A water pump's outlet casing, a welded stainless pipe of 300 mm bore and 306 mm outside diameter, needs a flange that joins it to the ring round the impeller. That ring has a 320 mm spigot, 6 mm long, which must centre the casing; an O-ring of 309 mm mean diameter sits in the spigot's end face. Four M12 through-bolts stand at ±135 mm across and ±135 mm up from the pump's axis. The joint holds 1.5 bar of dirty water, and a second pump's axis lies 400 mm to one side. Yearly need: 80.

Pressure on the sealed circle pushes with 0.15 MPa × π/4 × 309² = 11.2 kN, or 2.8 kN a bolt. The bolts stand in a square, so a 330 mm square reaches them with less material than a round flange. It leaves 70 mm to the same flange on the next pump.

The blank is laser-cut from 15 mm stainless 304, which welds to the pipe. Only the register is milled: 320.2 mm across and 3 deep, so that the spigot seats on its floor. This flat floor, from the 300 mm bore outward, is the O-ring's sealing face.

That leaves 12 mm of plate at the register. With the bolt 31 mm outside it and about 146 mm of corner width, bending from the water's pressure is near 25 MPa. Tightening bends the plate more, since its corners overhang the spigot: the usual 27 kN in a stainless M12 would give about 240 MPa, over the plate's yield of 210 MPa. So the bolts are tightened to only 25 N m. At a torque factor of 0.2 that is about 10 kN each, over three times the pressure's pull, and bends the corners to about 90 MPa.

The sides are the weak spot, and as drawn the flange is too thin. Beside the bore each side is only 15 mm wide, yet the sides must hold the corners' moment. A bolt stands 135 mm from the axis each way, the spigot's edge on the diagonal only 113 mm, so each side takes at least 22 mm × 10.4 kN, or 230 N m. On 15 × 12 mm that is over 600 MPa, and the 3 mm pipe behind is too thin to take the rest. The plate must be 35 mm thick, with bolts 20 mm longer. Its 32 mm at the register then bring the sides to about 90 MPa at the same 25 N m. The 13.5 mm bolt holes leave 23 mm to the outer edges.

CAD program (FreeCAD, mm):

```python
"""Casing flange."""

import FreeCAD as App
import Part
from FreeCAD import Vector

CLEAR = {3: 3.4, 4: 4.5, 5: 5.5, 6: 6.6, 8: 9, 10: 11, 12: 13.5, 16: 17.5}
EDGE_BREAK = 0.3  # brushed onto the cut edges that a hand meets; with edge=0 a sheet is as the laser leaves it
PIPE_BORE = 300
BOX = 330
FLANGE_T = 15
FLANGE_BOLTS = [(u, v) for u in (-135, 135) for v in (-135, 135)]
REGISTER = (320, 3)
REGISTER_PLAY = 0.2


def holes(part, points, d, z0, z1):
    return part.cut([Part.makeCylinder(d / 2, z1 - z0, Vector(u, v, z0)) for u, v in points])


milled = True
edge = EDGE_BREAK

part = Part.makeBox(BOX, BOX, FLANGE_T, Vector(-BOX / 2, -BOX / 2, -FLANGE_T / 2))
part = part.makeFillet(15, [e for e in part.Edges if abs(e.CenterOfMass.z) < 1e-4])
if edge:
    part = part.makeChamfer(edge, [e for e in part.Edges if abs(abs(e.CenterOfMass.z) - FLANGE_T / 2) < 1e-4])

part = holes(part, [(0, 0)], PIPE_BORE, -FLANGE_T, FLANGE_T)
part = holes(part, FLANGE_BOLTS, CLEAR[12], -FLANGE_T, FLANGE_T)
if milled:
    part = holes(part, [(0, 0)], REGISTER[0] + REGISTER_PLAY, -FLANGE_T, REGISTER[1] - FLANGE_T / 2)

result = part
Part.show(result)
```
